On a coolant socket, the hose's cut end looks ragged and collects dirt. Design a cover for it that the assembler pushes on by hand before the hose goes on.

It sits against the end face of a 19.8 mm metal tube; call that face zero. From there the socket has an 11.5 mm journal, 1.2 mm long. Then comes a 12.3 mm bead, which tapers to the 9.8 mm hose shank at 3.7 mm. The cover slides on over the shank and must stay on by itself. The hose, of 3/8 in bore, comes up to the bead from behind, and its end must be hidden from the side.

There is no load beyond handling and no pressure. Temperature runs from 5 to 65 °C, with the odd splash of water-glycol. Nothing may stand out beyond 27 mm across. 50,000 a year.

A shallow cup, open towards the hose, hides the cut end and needs no separate fastener. It is injection moulded in PP, which stretches over the bead and does not mind glycol.

The floor has an 11.7 mm hole, so it opens by (12.3 − 11.7)/11.7 = 5% as it passes the bead, then closes round the 11.5 mm journal. At 1 mm thick, the floor has 0.2 mm of end play there.

The cup is 23.4 mm across and 4 mm long, so its rim reaches just past the end of the bead's taper. Walls are 1 mm throughout, with a 1.5 mm radius outside the corner and 0.5 mm inside, so the part cools evenly. A draft of 1° outside and slightly more inside, widening towards the open end, lets it leave a plain two-part mould.

The part in OpenSCAD (millimetres):

```openscad
// Hose collar.

$fn = 96;

BARB_D = 11.5;
COLLAR_D = 23.4;
COLLAR_L = 4;
COLLAR_R = 1.5;
COLLAR_WALL = 1;  // a cup over the hose's cut end
COLLAR_PLAY = 0.2;
DRAFT = 1;

hole = BARB_D + COLLAR_PLAY;
taper = 2 * COLLAR_L * tan(DRAFT);
inside = COLLAR_D - 2 * COLLAR_WALL;
inside_draft = atan(taper / 2 / (COLLAR_L - COLLAR_WALL));

// Arc in the corner at [x, z] between a level floor and a wall that leans
// outward by draft, running from angle a to angle b.
function corner(x, z, r, draft, a, b, steps = $fn / 4) =
    let (cx = x - r * tan((90 - draft) / 2), cz = z + r)
    [for (i = [0 : steps])
        let (t = a + (b - a) * i / steps)
        [cx + r * cos(t), cz + r * sin(t)]];

module collar() {
    rotate_extrude()
        polygon(concat(
            [[hole / 2, 0]],
            // outer corner of the cup's base
            corner((COLLAR_D - taper) / 2, 0, COLLAR_R, DRAFT, -90, -DRAFT),
            [[COLLAR_D / 2, COLLAR_L],
             [inside / 2, COLLAR_L]],
            // inner corner of the cup's floor
            corner((inside - taper) / 2, COLLAR_WALL, COLLAR_R - COLLAR_WALL,
                   inside_draft, -inside_draft, -90),
            [[hole / 2, COLLAR_WALL]]
        ));
}

collar();
```
